A 68 kg walking robot needs one part in its pelvis that ties both hip drives to the waist; 40 are needed a year, for use indoors. Measured from the point midway between the hip axes, on the drives' mounting plane, the drives sit behind the plane with fore-aft axes 110 mm to each side, each with a 72 mm pilot, six M5 threads on a 90 mm circle (one straight up) and an output face 11 mm in front of the plane, where the leg turns; the waist bracket lies against the part's front with M6 threads 40 mm aside, 25 and 59 mm up, and 5 mm dowels 22 mm aside, 49 mm up, while M4 screws 55 mm aside, 27 mm up and down, hold a guard behind each drive. Cables cross under the part's middle, about 40 mm below the axes. Each leg brings the robot's weight, 69 mm in front of the plane, and up to 157 N m about the fore-aft and lateral axes.

All the interfaces lie on two parallel planes, so this is a flat plate, milled from both sides in 7075 and anodised. The leg turns 11 mm in front of the mounting plane, which allows 10 mm of thickness and 1 mm of air. The M5 heads are therefore sunk 5.2 mm into the front.

The outline runs 54 mm round each hip axis and rises in the middle to take the waist's screws, 328 mm wide in all. Its lower edge is cut up there to 28 mm below the axes, clear of the cables. The worst load is a leg's 157 N m about the lateral axis, which twists the plate between hip and waist. The robot's weight, 667 N at 64 mm in front of the plate's middle, adds 43 N m, which makes 200 N m. The section there is about 97 mm deep: 3 × 200,000 / (97 × 10²) = 62 MPa, low for 7075.

The waist's dowel holes are 0.03 mm over size, so that the bracket slips on with its dowels already in it. The guards' M4 threads go right through. A window of 48 × 50 mm opens the middle.

CAD program (build123d, mm):

```python
"""Pelvis plate. Carries both hip roll modules; its origin lies midway between their axes, 69 mm in front of their mounting plane. Front is -y, up is +z."""

import math
from functools import cache
from typing import NamedTuple
from build123d import *

HIP_X = 110
ROLL_TO_YAW, YAW_TO_PITCH = 45, 78  # down from the hip roll axis to the yaw module's face, and on to the pitch axis
THIGH, SHANK, ANKLE_Z = 330, 330, 65
HIP_BEND, KNEE_BEND = 12, 30  # the stance
ANKLE_BEND = KNEE_BEND - HIP_BEND
HIP_Z = ANKLE_Z + SHANK * math.cos(math.radians(ANKLE_BEND)) + THIGH * math.cos(math.radians(HIP_BEND)) + YAW_TO_PITCH + ROLL_TO_YAW
WAIST_Z = 882  # face of the waist module
BREAK = 0.5  # lead-in on pilots and seats
CORNER = 6  # inside corners of milled links
CLEARANCE = {2: 2.4, 2.5: 2.9, 3: 3.4, 4: 4.5, 5: 5.5, 6: 6.6, 8: 9}
HEAD = {2: (3.8, 1.5), 2.5: (4.5, 2), 3: (5.5, 2.5), 4: (7, 3), 5: (8.5, 4), 6: (10, 5), 8: (13, 6)}  # ISO 4762: head diameter, key
DOWEL_SLIP = 0.03


class Bearing(NamedTuple):
    bore: float
    od: float
    width: float
    pitch: float  # circle of the rollers or balls
    grams: tuple = ()


class Motor(NamedTuple):
    od: float
    stack: float
    length: float  # over the end windings
    gap_d: float
    bore: float
    rim: float
    wire: float
    torque: float
    peak: float
    rpm: int
    amps: float
    grams: tuple


class Gearing(NamedTuple):
    ratio: int
    od: float
    width: float
    pitch_d: float  # of the ring's teeth
    shaft: float
    pcd: float  # screws between its output and the hub
    m: float
    count: int
    grams: tuple
    cup: float = 0  # strain wave sets only: depth, boss and bore of the flexspline
    boss: float = 0
    bore: float = 0
    limit: float = 1000  # the driver keeps the output under this
    name: str = ""  # of a second set for the same housings


BEARING_FRONT = 4.5
SPACER = 4
SPACER_SPIGOT = 1.8
BULKHEAD = 6.5
SHIELD = 2.5
SHIELD_PILOT = 3
BOARD_STAND = 3.5
CAP = 15.5
CAP_LID = 2
ROD_SEAT = 8
MAGNET_THICK = 2.5
LEAD_PITCH = 6
SENSOR_ANGLE = 55
STATOR_KEY = 1
SOCKET = (10, 22, 7.5)
PLUG_WAIST = 6


class Module(NamedTuple):
    """One size of joint module. Its mounting face is z = 0, its output points to +z, its socket to +x."""
    name: str
    od: float
    plate: float  # thickness of the link that it is mounted on
    pcd: float
    mount_m: float
    tie_m: float
    tie_length: int
    hub: float
    seal: float
    spigot: float
    out_pcd: float
    out_m: float
    dowel: float
    ring_pin: tuple  # two stand in the gear housing: the first keys the gearing's ring in a radial slot, the second has room and bears only in an overload
    bearing: Bearing
    gear: Gearing
    motor: Motor

    pilot = property(lambda m: m.seal + 4)
    face = property(lambda m: m.plate + 1)  # the output face
    bearing_back = property(lambda m: -BEARING_FRONT - m.bearing.width)
    hub_back = property(lambda m: m.bearing_back + SPACER_SPIGOT + 0.2)
    ring_front = property(lambda m: m.bearing_back - SPACER - m.gear.cup)
    ring_back = property(lambda m: m.ring_front - m.gear.width)
    winding = property(lambda m: (m.motor.length - m.motor.stack) / 2)
    stack_front = property(lambda m: m.ring_back - BULKHEAD - 1 - m.winding)
    stack_back = property(lambda m: m.stack_front - m.motor.stack)
    end = property(lambda m: m.stack_back - m.winding - 1 - SHIELD_PILOT)  # rear face of the motor housing
    rear_bearing = property(lambda m: m.end + 0.7)
    magnets = property(lambda m: m.end - 1 - MAGNET_THICK)
    board = property(lambda m: m.end - SHIELD - BOARD_STAND)
    back = property(lambda m: m.end - SHIELD - CAP)
    board_d = property(lambda m: m.motor.od - 2)
    board_screw = property(lambda m: m.motor.od / 2 - 4)
    socket = property(lambda m: math.sqrt(m.board_d ** 2 - SOCKET[1] ** 2) / 2 - 0.5)
    tie = property(lambda m: Pos(m.socket + PLUG_WAIST, 0, m.back + CAP_LID))
    cap_pcd = property(lambda m: (m.od + m.motor.od) / 2)
    rod_length = property(lambda m: m.hub_back + ROD_SEAT - m.magnets)
    ring_pins = property(lambda m: [polar(m.pcd / 2, a) for a in (105, -105)])
    pin_reach = property(lambda m: (m.ring_pin[1] - m.gear.width) / 2)
    cup_pins = property(lambda m: [polar(m.gear.pcd / 2, s * 540 / m.gear.count) for s in (1, -1)])
    stator_pin = property(lambda m: seat((m.motor.od / 2 - STATOR_KEY, 0, m.stack_front - m.motor.stack / 2), X))
    lead_circle = property(lambda m: m.motor.gap_d / 2 + 3)
    leads = property(lambda m: [(-math.sqrt(m.lead_circle ** 2 - y * y), y) for y in (-LEAD_PITCH, 0, LEAD_PITCH)])
    sensor = property(lambda m: Rot(0, 0, -SENSOR_ANGLE) * Pos(m.lead_circle, 0))
    board_sensor = property(lambda m: Rot(0, 0, SENSOR_ANGLE) * Pos(m.lead_circle, 0))  # the board lies face down
    shield_screws = property(lambda m: ring_of(m.cap_pcd, 2, 90))


HIP = Module("Hip", 102, 10, 90, 5, 4, 50, 60, 68, 26, 48, 5, 5, (4, 32), Bearing(50, 80, 13, 64.3, (157, 113)),
             Gearing(25, 98, 24, 82, 9, 38, 6, 5, (390, 380, 14)), Motor(85, 23, 34, 63, 51, 2.2, 2, 2.4, 6.7, 1600, 10.5, (464, 191)))
ANKLE = Module("Ankle", 84, 10, 74, 4, 3, 40, 50, 58, 20, 40, 5, 5, (3, 28), Bearing(40, 65, 10, 52, (93, 67)),
               Gearing(36, 80, 20, 68, 8, 30, 5, 5, (205, 220, 8)), Motor(70, 10, 20, 51, 40, 2, 1.8, 0.75, 2.1, 3500, 7.2, (193, 72)))
LEG_PLATE = 10
YAW_BACK = ANKLE.od / 2 + CORNER  # yaw axis to the upright of the hip yoke
PELVIS_FRONT = YAW_BACK + LEG_PLATE + 1  # yaw axis to the pelvis plate
WAIST_SCREWS, WAIST_PINS = [(x, z) for x in (-40, 40) for z in (2, -32)], [(-22, -8), (22, -8)]  # in the waist bracket's back, from the waist module's face
GUARD_EARS = [(-55, -27), (-55, 27)]


def polar(r, angle):
    return r * math.cos(math.radians(angle)), r * math.sin(math.radians(angle))


def ring_of(pcd, count=6, start=0):
    return [polar(pcd / 2, start + 360 * k / count) for k in range(count)]


def wrap(plane, *circles):
    """A face pulled tight round circles (u, v, r), taken anticlockwise; r = 0 is a sharp corner, r < 0 an inside one."""
    pairs = list(zip(circles, circles[1:] + circles[:1]))
    normals = [math.atan2(b[1] - a[1], b[0] - a[0]) - math.acos((a[2] - b[2]) / math.dist(a[:2], b[:2])) for a, b in pairs]
    on = lambda c, t: plane.from_local_coords((c[0] + c[2] * math.cos(t), c[1] + c[2] * math.sin(t)))
    edges = []
    for k, (a, b) in enumerate(pairs):
        way = math.copysign(1, a[2])
        sweep = way * (way * (normals[k] - normals[k - 1]) % math.tau)
        if a[2] and 1e-6 < abs(sweep) < math.tau - 1e-6:
            edges.append(Edge.make_three_point_arc(on(a, normals[k - 1]), on(a, normals[k] - sweep / 2), on(a, normals[k])))
        if (on(a, normals[k]) - on(b, normals[k])).length > 1e-6:
            edges.append(Edge.make_line(on(a, normals[k]), on(b, normals[k])))
    return Face(Wire(edges))


def outline(plane, *corners):
    """A face through corners (u, v) or (u, v, radius)."""
    points = [Vector(c[:2]) for c in corners]
    if sum(a.cross(b).Z for a, b in zip(points, points[1:] + points[:1])) < 0:
        return outline(plane, *corners[::-1])
    circles = []
    for k, c in enumerate(corners):
        back, on, r = (points[k - 1] - points[k]).normalized(), (points[(k + 1) % len(points)] - points[k]).normalized(), c[2] if len(c) > 2 else 0
        centre = points[k] + (back + on) * (r / back.cross(on).length) if r else points[k]
        circles.append((centre.X, centre.Y, math.copysign(r, on.cross(back).Z) if r else 0))
    return wrap(plane, *circles)


def pad(plane, u0, u1, v0, v1, r=0):
    return outline(plane, (u0, v0, r), (u1, v0, r), (u1, v1, r), (u0, v1, r))


def at_y(y):
    """Sketch plane across y, with x and z as its axes."""
    return Plane.XZ.offset(-y)


X, Y, Z = Vector(1, 0, 0), Vector(0, 1, 0), Vector(0, 0, 1)


def seat(origin, normal, x_dir=None):
    """A place whose z points along normal."""
    return Plane(origin, x_dir or (Y if abs(Vector(normal).X) > 0.9 else X), normal).location


def chamfered(profile):
    """Corners (r, z) of a turned profile given as (diameter, z) or (diameter, z, chamfer)."""
    points, out = [Vector(p[0] / 2, p[1]) for p in profile], []
    for k, p in enumerate(profile):
        ends = [points[k] + (points[j % len(points)] - points[k]).normalized() * p[2] for j in (k - 1, k + 1)] if len(p) > 2 else [points[k]]
        out += [(round(e.X, 4), round(e.Y, 4)) for e in ends]
    return out


def half_section(*profile):
    return Face(Wire.make_polygon([(r, 0, z) for r, z in chamfered(profile)]))


def drilled(*steps):
    """The room of a hole that goes down from z = 0, in steps (diameter, depth)."""
    tops = [0, *(depth for _, depth in steps)]
    return Solid.revolve(half_section((0, 0), *((d, -z) for (d, depth), top in zip(steps, tops) for z in (top, depth)), (0, -tops[-1])), 360, Axis.Z)


def bored(d, depth, top=0, bottom=0):
    """The room of a fitted bore that goes down from z = 0, with lead-ins at its ends."""
    ends = [(d + 2 * top, 0), (d, -top)] if top else [(d, 0)], [(d, bottom - depth), (d + 2 * bottom, -depth)] if bottom else [(d, -depth)]
    return Solid.revolve(half_section((0, 0), *ends[0], *ends[1], (0, -depth)), 360, Axis.Z)


def sink_of(m):
    return m + 0.2


@cache
def screw_hole(m, depth, sink=0):
    """The room of a clearance hole, counterbored by sink."""
    return drilled(*([(HEAD[m][0] + 0.5, sink)] if sink else []), (CLEARANCE[m], depth))


def holes(tool, place, spots=((0, 0),)):
    """Cuts the room of a hole from the part in hand, at spots on a place."""
    with Locations(*(place * Pos(u, v) for u, v in spots)):
        add(tool, mode=Mode.SUBTRACT)


def mount_holes(m, place):
    """Pilot bore and counterbored holes for a module whose mounting face lies at place."""
    holes(bored(m.pilot, m.plate, bottom=BREAK), place * Pos(0, 0, m.plate))
    holes(screw_hole(m.mount_m, m.plate, sink_of(m.mount_m)), place * Pos(0, 0, m.plate), ring_of(m.pcd, start=30))


ROLL_SEAT = seat((0, PELVIS_FRONT + HIP.plate, 0), -Y, Z)  # from the hip's roll and yaw axes
SOCKET_ACROSS = Rot(0, 0, 90)  # the waist's socket points back, a hip roll's inward

top, r = WAIST_Z - HIP_Z + HIP.plate, HIP.od / 2 + 3
behind = seat((0, PELVIS_FRONT + HIP.plate, 0), Y, -X)
with BuildPart() as plate:
    extrude(wrap(at_y(PELVIS_FRONT), (-HIP_X, 0, r), (-32, -48, -20), (32, -48, -20), (HIP_X, 0, r), (48, top - 8, 8), (-48, top - 8, 8)), HIP.plate, Y)
    for s in (1, -1):
        mount_holes(HIP, Pos(s * HIP_X, 0, 0) * ROLL_SEAT * SOCKET_ACROSS)
        holes(drilled((4, HIP.plate)), behind, [(s * (HIP_X + x), z) for x, z in GUARD_EARS])
    holes(screw_hole(6, HIP.plate), behind * Pos(0, WAIST_Z - HIP_Z), WAIST_SCREWS)
    holes(drilled((HIP.dowel + DOWEL_SLIP, HIP.plate)), behind * Pos(0, WAIST_Z - HIP_Z), WAIST_PINS)
    extrude(pad(at_y(PELVIS_FRONT), -24, 24, -12, 38, 10), HIP.plate, Y, mode=Mode.SUBTRACT)

result = plate.part
```
